A solar cell tester has a hollow column of 1.5 mm steel sheet, open at the top and rear, which must be closed above so that nothing falls onto the live lamp leads inside. Its side walls stand 647 mm apart inside, and the front wall's inner face is 198.5 mm ahead of the column's rear face, with inside bends of 1.5 mm radius at the front corners; the side walls are cut off along a slope from the rear face, 40 mm below the top, to a point 45 mm further forward at the top. The column's narrow rear flanges end 65 mm below the top, a service cover begins 3 mm lower, a lamp house of about 15 kg hangs on the front wall and tries to rack the column, and 150 a year are wanted.

One strip of 1.5 mm DC01 closes top, slope and upper rear. It is laser cut and bent twice, by about 48° and 42°, so neither edge of the slope is a seam that has to be welded and sealed. The steel and thickness match the column's, which suits welding.

The cap is 647 mm wide and lies between the side walls, not over them. Its outer face is then flush with their cut edges, and the outside corner can be welded and ground smooth before powder coating. Welded to the front and both sides, it ties the walls together at the column's open top, and so resists racking.

A 25 mm lip runs down the rear to the ends of the column's flanges. It gives the service cover a straight edge to close under, with the 3 mm gap.

The two front corners are cut off by 1.5 mm, because square ones would foul the column's inside bends.

The part in build123d (millimetres):

```python
"""Column cap. The origin is on the floor, under the middle of the cabinet's lower front: the column's rear face lies at y = 550 and its top at z = 1700."""

from build123d import *

Z = Vector(0, 0, 1)
T = 1.5
HALF, DEPTH = 325, 550
INNER = HALF - T
COLUMN_Y, HEIGHT, COLUMN_BEVEL, CAP_LIP_Z = 350, 1700, (45, 40), 1635


def folded(points, t=T):
    """The section of a bent sheet. One face follows the points, and the metal lies to their left."""
    line = [Vector(*p) for p in points]
    ways = [(b - a).normalized() for a, b in zip(line, line[1:])]
    left = [Z.cross(way) for way in ways]
    other = [p + (a + b) * (t / (1 + a.dot(b))) for p, a, b in zip(line, left[:1] + left, left + left[-1:])]
    with BuildSketch() as section:
        Polygon(*[(p.X, p.Y) for p in line + other[::-1]], align=None)
        for k in range(1, len(line) - 1):
            radii = (2 * t, t) if ways[k - 1].cross(ways[k]).Z > 0 else (t, 2 * t)
            for corner, radius in zip((line[k], other[k]), radii):
                fillet(section.vertices().sort_by_distance(corner)[0], radius)
    return section.sketch


CAP_LINE = [(DEPTH, HEIGHT - COLUMN_BEVEL[1]), (DEPTH - COLUMN_BEVEL[0], HEIGHT)]

with BuildPart() as cap:
    extrude(Plane.YZ * folded([(DEPTH, CAP_LIP_Z), *CAP_LINE, (COLUMN_Y + T, HEIGHT)]), INNER, both=True)
    chamfer(cap.edges().filter_by(Axis.Z).group_by(Axis.Y)[0], T)

result = cap.part
```
